Please design the flexible body of a 40 mm vacuum cup for bags. Heights start at its neck's end.

The neck pushes by hand onto a metal stem: 14.4 mm across up to 4.5, then 12.5 mm, with a 14 mm barb at 8.8 and the tip at 15.5. A 20.4 mm socket surrounds the first 4.5 mm.

A rubber plug snaps in from the lip. Its foot is at 25.5 and its 22.2 mm flange at 27.9, with a back rising inward at 30 degrees to a 16.6 mm waist. Ten fingers, with 2.8 mm slots between, end 27.6 mm across at 36.6. It must not turn, and air must pass its flange. It sinks 10 mm with the lip.

The lip may stand 45 high at most and must follow bags 20 degrees off level. At -60 kPa it takes 15 N straight and 10 N sideways. Food contact, -40 to 200 °C. Yearly need: 5,000.

Food contact and 200 °C lead to silicone, at 40 Shore A so that it folds easily. It is pressed between two side blocks on a polished core and blown off.

Four folds, 30 mm across and 2.3 mm apart, tilt atan(6.9/15) = 25 degrees before they meet. Three would give 17, and a fifth would lift the 40 mm high lip to 45.1. Walls are 0.9 mm, 1.2 at the crests and 0.74 at the root of the groove under the shoulder. They bear full vacuum only when stacked, so a heavy bag is drawn in before lifting.

The neck's 11.5 mm bore grips the stem. It ends at 8.2, short of the barb, so it snaps home before its end touches the floor.

Ten ribs, 1.6 mm wide, stand in the plug's slots and stop it turning. Skids 0.5 mm high keep an air gap round its flange. Outside the fingers, about 6 mm of smooth cone thins to a 0.4 mm edge and seals. Both pull-off loads need a test.

CAD program (build123d, mm):

```python
"""Bellows cup. Neck, four folds, shoulder and ribbed lip, in one moulding of food-grade silicone, 40 Shore A."""

import math
from build123d import *

SOCKET_DEPTH = 4.5
SOCKET_CHAMFER = 0.5  # leads the neck in, whose mouth has the same
STEM_L = 8.8
STEM_ROOT_D = 14.4  # in the socket the stem is wider than its barb, which the cutter must pass
RAMP_ANGLE = 30  # of the step from the root to the stem, and of the step in the neck's bore
EDGE = 0.3
CUP_H = 40
LIP_D = 40
LIP_ANGLE = 30  # of the sealing cone
LIP_EDGE = 0.4
LIP_FLAT = 0.3
LIP_ROOT_Z = 34.2
SHOULDER_D = 24
SHOULDER_Z = 32
NECK_D = 20
NECK_END_D = 19.2  # hangs free in the socket, even when the stem has swelled the neck
NECK_TAPER = 1.5  # from there to the full neck
NECK_BORE = 11.5  # stretched 9% over the stem, which seals and grips it
NECK_MOUTH = STEM_ROOT_D + 0.4  # clears the root of the stem
NECK_L = STEM_L - 0.6  # drops behind the barb before its end meets the socket's floor, and then holds 30 N
NECK_ROOM_D = 15.6
FLARE_R = 4
INNER_FLARE_R = 2.8
FOLDS = 4
FOLD_D = 30
FOLD_PITCH = 5.1
FIRST_FOLD_Z = 12.3
CREST_H = 2.8
LAND_RISE = 0.15  # the faces of a fold lean 3 degrees
FLANK_ANGLE = 30
ROOT_D = 21
ROOT_R = 0.5
ROUND_ROOT_D = 22.5  # the fold next to the neck has a round root
ROUND_ROOT_R = 1
SMALL_R = 0.6
BLEND_R = 1
WALL = 0.9
HOOP = 1.2  # wall at the crests; the folds bear the rated vacuum only once it has stacked them
RIBS = 10
RIB_W = 1.6
RIB_END_D = 18  # kept a little short, so that the ribs clear the plug's waist and spring back behind its flange
RIB_HUMP = 1.1  # over the plug's flat centre
RIB_NOSE = 0.8
RIB_NOSE_R = 0.8
RIB_FOOT_D = 19.6  # the inner end is raked back, and runs out in the throat
RIB_FOOT_Z = 33.9
RIB_TAIL_D = 29
SKID_H = 0.5  # low ribs hold the wall off the plug's flange: 24 mm2 of air way from the lip past the plug
SKID_END_D = 22.6
SKID_TOP_Z = 33.4
SEAM_W = 0.3  # where the mould's side blocks meet
SEAM_H = 0.1
FOLD_Z = [FIRST_FOLD_Z + k * FOLD_PITCH for k in range(FOLDS)]
LAND = CREST_H / 2 + LAND_RISE
THROAT_D = ROOT_D - 2 * WALL
THROAT_Z = FOLD_Z[-1] + FOLD_PITCH / 2
RIB_STEP = 360 / RIBS
PLUG_H = 12  # from the foot to the flat centre
PLUG_SUNK = 2.5  # of the flat centre under the lip
PLUG_D = 27.6
HUMP_D = 20.6
DIP_D = 25.2
WAVE_R = 2
PLUG_Z = CUP_H - PLUG_SUNK - PLUG_H  # its foot, above the end of the neck


def tan(degrees):
    return math.tan(math.radians(degrees))


def lip_face(r):
    """Height of the sealing cone at radius r. The tips of the plug's fingers lie on it."""
    return CUP_H - (LIP_D / 2 - LIP_FLAT - r) * tan(LIP_ANGLE)


def vee(inset):
    """Radii of the knee and of the point of a fold's V, on the skin (inset 0) or inside it (inset WALL)."""
    point = ROOT_D / 2 + ROOT_R - (ROOT_R + inset) / math.sin(math.radians(FLANK_ANGLE))
    return point + (FOLD_PITCH / 2 - LAND + inset) / tan(FLANK_ANGLE), point


def throat_face(r, inset=WALL):
    """Height of the flank under the throat at radius r, or of the skids on it, behind which the plug's flange catches."""
    return THROAT_Z - (r - vee(inset)[1]) * tan(FLANK_ANGLE)


NECK_RAMP = (NECK_MOUTH - NECK_BORE) / 2 * tan(RAMP_ANGLE)


def section(corners):
    """A section in the XZ plane through corners (r, z) or (r, z, radius)."""
    with BuildSketch(Plane.XZ) as sketch:
        Polygon(*[corner[:2] for corner in corners], align=None)
        for r, z, radius in (corner for corner in corners if len(corner) == 3):
            fillet(sketch.vertices().sort_by_distance((r, z, 0))[0], radius)
    return sketch.sketch


def folds(inset, crest, crest_radii):
    """Corners of the four folds, from the neck's flare to the knee under the throat."""
    half, land, (knee, point) = CREST_H / 2 - inset, LAND - inset, vee(inset)
    corners = []
    for z in FOLD_Z:
        corners += [(crest, z - half, crest_radii[0]), (crest, z + half, crest_radii[1])]
        if z == FOLD_Z[0]:
            corners += [(ROUND_ROOT_D / 2 - inset, level, ROUND_ROOT_R + inset) for level in (z + land, z + FOLD_PITCH - land)]
        else:
            corners += [(knee, z + land, BLEND_R), (point, z + FOLD_PITCH / 2, ROOT_R + inset), (knee, z + FOLD_PITCH - land, BLEND_R)]
    return corners[:-2]


def cup_skin():
    """The cup's outside as one solid, with the seam down both sides of the folds."""
    taper_z = SOCKET_DEPTH - SOCKET_CHAMFER
    outline = section([
        (0, 0), (NECK_END_D / 2, 0, SMALL_R), (NECK_END_D / 2, taper_z, BLEND_R),
        (NECK_D / 2, taper_z + NECK_TAPER, BLEND_R), (NECK_D / 2, FOLD_Z[0] - LAND, FLARE_R),
        *folds(0, FOLD_D / 2, (SMALL_R, BLEND_R)), (vee(0)[1], THROAT_Z, ROOT_R),
        (SHOULDER_D / 2, SHOULDER_Z, SMALL_R), (SHOULDER_D / 2, LIP_ROOT_Z, BLEND_R),
        (LIP_D / 2, CUP_H - LIP_EDGE), (LIP_D / 2, CUP_H), (0, CUP_H)])
    with BuildSketch(Plane.XZ) as seam:
        add(Plane.XZ.to_local_coords(outline))
        offset(amount=SEAM_H)
        with Locations((0, NECK_L)):
            Rectangle(LIP_D, SHOULDER_Z + BLEND_R - NECK_L, align=Align.MIN, mode=Mode.INTERSECT)
        mirror(about=Plane.YZ)
    with BuildPart() as skin:
        revolve(outline, Axis.Z)
        extrude(seam.sketch, SEAM_W / 2, both=True)
    return skin.part


def lip_rib():
    """One rib along +X: it follows the wave of the plug's fingers and runs out in the sealing cone."""
    level = PLUG_Z + PLUG_H
    with BuildPart() as rib:
        extrude(section([
            (RIB_FOOT_D / 2, RIB_FOOT_Z), (RIB_TAIL_D / 2, RIB_FOOT_Z), (RIB_TAIL_D / 2, lip_face(PLUG_D / 2)),
            (DIP_D / 2, lip_face(PLUG_D / 2) + EDGE, WAVE_R), (HUMP_D / 2, level + RIB_HUMP, BLEND_R),
            (RIB_END_D / 2, level + RIB_NOSE, RIB_NOSE_R)]), RIB_W / 2, both=True)
        flanks = rib.faces().filter_by(Axis.Y).edges()
        fillet([edge for edge in flanks if edge.center().Z > RIB_FOOT_Z + EDGE and edge.center().X < RIB_TAIL_D / 2 - EDGE], SMALL_R)
    return rib.part


def skids():
    """Two low ribs along +X, one on each side of the plug's flange: down the throat, and over the root of the next fold."""
    inset, end, crown = WALL + SKID_H, SKID_END_D / 2, THROAT_D / 2 - SKID_H
    half, root_z = THROAT_Z - throat_face(end, inset), THROAT_Z - FOLD_PITCH
    throat = [(crown, throat_face(crown, inset), BLEND_R + SKID_H), (end, THROAT_Z - half), (end, SKID_TOP_Z), (THROAT_D / 2, SKID_TOP_Z)]
    root = [(vee(inset)[1], root_z, ROOT_R + inset), (end, root_z - half), (end, root_z + half)]
    with BuildPart() as pair:
        for corners in (throat, root):
            extrude(section(corners), RIB_W / 2, both=True)
    return pair.part


def cup_room():
    """The cup's hollow as one solid: stepped neck bore, folds, throat and sealing cone, less the ribs and skids."""
    mouth, flare_z = NECK_MOUTH / 2, FOLD_Z[0] - LAND + WALL
    rib, pair = lip_rib(), skids()
    with BuildPart() as room:
        revolve(section([
            (0, 0), (mouth + SOCKET_CHAMFER, 0), (mouth, SOCKET_CHAMFER), (mouth, SOCKET_DEPTH), (NECK_BORE / 2, SOCKET_DEPTH + NECK_RAMP),
            (NECK_BORE / 2, NECK_L), (NECK_ROOM_D / 2, NECK_L, SMALL_R), (NECK_ROOM_D / 2, flare_z, INNER_FLARE_R),
            *folds(WALL, FOLD_D / 2 - HOOP, (WALL / 2, WALL / 2)), (THROAT_D / 2, throat_face(THROAT_D / 2), BLEND_R),
            (THROAT_D / 2, lip_face(THROAT_D / 2), BLEND_R), (LIP_D / 2 - LIP_FLAT, CUP_H), (0, CUP_H)]), Axis.Z)
        with PolarLocations(0, RIBS, RIB_STEP / 2):
            add(rib, mode=Mode.SUBTRACT)
            add(pair, mode=Mode.SUBTRACT)
    return room.part


skin, room = cup_skin(), cup_room()
with BuildPart() as cup:
    add(skin)
    add(room, mode=Mode.SUBTRACT)

result = cup.part
```
